Datum: centre of the lower face, x toward the motor, z up.
- Job: the middle of a small steering servo's body; it holds the electronics and draws 1.4 W from the motor.
- Motor: 17 mm across, upright at x = 9.75, hung from the deck above; paste fills the gap.
- Deck on top at z = 17.7, with lips 36.9 x 17.1 mm over the outside, reaching 0.8 mm down, and a pad as deep beside the motor, from x = -4.9.
- Bottom cover at z = 0, with lips of the same outline reaching 0.95 mm up.
- Circuit board: 17.1 mm wide, x = -17.3 to 0.9, pressed upward; its top face belongs at z = 2.1.
- Sensor and its mounting: 13.7 mm wide, x = -16.7 to -0.3, from the top down to z = 8.4.
- Four 2 mm screws pass at (±17.5, ±7.75).
- A rubber lead neck, 6.2 x 3.4 mm, is squeezed in the -x wall, centred at z = 0.3.
- The body passes a 41 x 20.5 mm opening.
- 20,000 a year.

Heat decides the material: 6063-T6 aluminium carries the motor's 1.4 W to the outside. Nearly everything inside runs straight from end to end, so I extrude the section, saw it, and mill the ends.

The outline is 39.3 x 19.5 mm. The motor's bore is finished to 17.1 mm, which leaves 0.05 mm a side for paste and 1.2 mm of wall. A 1.2 mm web closes the bore toward the electronics, so metal surrounds most of the can. The four screw ports are 2.2 mm wide and open into the rooms beside them. A closed port would need its own thin core in the die.

Each end gets a rebate of 37.1 x 17.3 mm, with 0.1 mm a side round the lips. The upper one is 1 mm deep. The lower one is 2.1 mm deep, and its floor is the ledge that the board is pressed against, overlapping 0.45 mm on each side. The lead's notch is 5.9 mm wide, so the wall grips the 6.2 mm neck.

The model, in CadQuery:

```python
"""Middle case."""

import cadquery as cq

MOTOR_X = 9.75  # the motor's axis
CASE_Z = 3.8
DECK_Z = 21.5
CASE_L, CASE_W, CASE_R = 39.3, 19.5, 1
SCREW_X, SCREW_Y = 17.5, 7.75
SCREW_CLEAR = 2.2
LEAD_IN = 0.3
THROUGH = 5  # length of a cut that only has to pass a wall
CAVITY_L, CAVITY_W, CAVITY_TO_X = 36.8, 16.2, 6
MOTOR_BORE, WEB, WEB_ARC = 17.1, 1.2, 100
END_POCKET_X, END_POCKET_W = 15.3, 14.4
PORT_LUG_D, PORT_MOUTH, DIE_R = 4.6, 1.5, 0.4
REBATE_L, REBATE_W, REBATE_R = 37.1, 17.3, 1.6
TOP_REBATE = 1
BOARD_T = 1
BOARD_Z = 4.9
LEAD_Z = 4.1
NOTCH_W, NOTCH_H = 5.9, 3  # smaller than its neck, which is squeezed onto the lead
CORNERS = [(sx * SCREW_X, sy * SCREW_Y) for sx in (-1, 1) for sy in (-1, 1)]


def rounded(length, width, radius):
    """A rectangle with rounded corners, ready to extrude."""
    return cq.Workplane("XY").placeSketch(cq.Sketch().rect(length, width).vertices().fillet(radius))


def case_section(height):
    """The extrusion: a room for the electronics, the motor's bore with an end pocket, and four open screw ports"""
    voids = (
        cq.Workplane("XY")
        .box(CAVITY_L / 2 + CAVITY_TO_X, CAVITY_W, height, centered=(False, True, False))
        .translate((-CAVITY_L / 2, 0, 0))
        .cut(cq.Workplane("XY").center(MOTOR_X, 0).circle(MOTOR_BORE / 2 + WEB).extrude(height))
        .cut(cq.Workplane("XY").pushPoints(CORNERS[:2]).circle(PORT_LUG_D / 2).extrude(height))
        .edges("|Z")
        .fillet(2 * DIE_R)
    )
    section = rounded(CASE_L, CASE_W, CASE_R).extrude(height).cut(voids)
    for x, y in CORNERS[:2]:
        mouth = (
            cq.Workplane("XY")
            .box(PORT_LUG_D, PORT_MOUTH, height, centered=(False, True, False))
            .rotate((0, 0, 0), (0, 0, 1), -45 if y > 0 else 45)
            .translate((x, y, 0))
        )
        section = section.cut(mouth)
    end_pocket = (
        rounded(CAVITY_L / 2 - END_POCKET_X, END_POCKET_W, DIE_R)
        .extrude(height)
        .translate(((CAVITY_L / 2 + END_POCKET_X) / 2, 0, 0))
    )
    return (
        section
        .cut(cq.Workplane("XY").center(MOTOR_X, 0).circle(MOTOR_BORE / 2).extrude(height))
        .cut(end_pocket)
        .cut(cq.Workplane("XY").pushPoints(CORNERS).circle(SCREW_CLEAR / 2).extrude(height))
    )


height = DECK_Z - CASE_Z
case = case_section(height)

# rebates for the deck above, and for the board and the bottom cover below
rebate = rounded(REBATE_L, REBATE_W, REBATE_R)
case = case.cut(rebate.extrude(TOP_REBATE).translate((0, 0, height - TOP_REBATE)))
case = case.cut(rebate.extrude(BOARD_Z + BOARD_T - CASE_Z))

# notch for the strain relief
case = case.cut(
    cq.Workplane("XY").box(THROUGH, NOTCH_W, NOTCH_H).translate((-CASE_L / 2, 0, LEAD_Z - CASE_Z))
)

# lead-ins of both rebates
lead_in = rounded(REBATE_L + 2 * LEAD_IN, REBATE_W + 2 * LEAD_IN, REBATE_R + LEAD_IN).extrude(LEAD_IN, taper=45)
case = case.cut(lead_in).cut(lead_in.mirror("XY").translate((0, 0, height)))

# lead-in of the motor's bore along the web; at the sides the rebate leads the motor in
bore_lead_in = (
    cq.Workplane("XZ", origin=(MOTOR_X, 0, height - TOP_REBATE))
    .polyline([
        (MOTOR_BORE / 2 + LEAD_IN, 0),
        (MOTOR_BORE / 2 - LEAD_IN, 0),
        (MOTOR_BORE / 2 - LEAD_IN, -2 * LEAD_IN),
    ])
    .close()
    .revolve(WEB_ARC, (0, 0, 0), (0, 1, 0))
    .rotate((MOTOR_X, 0, 0), (MOTOR_X, 0, 1), 180 - WEB_ARC / 2)
)
case = case.cut(bore_lead_in)

result = case
```
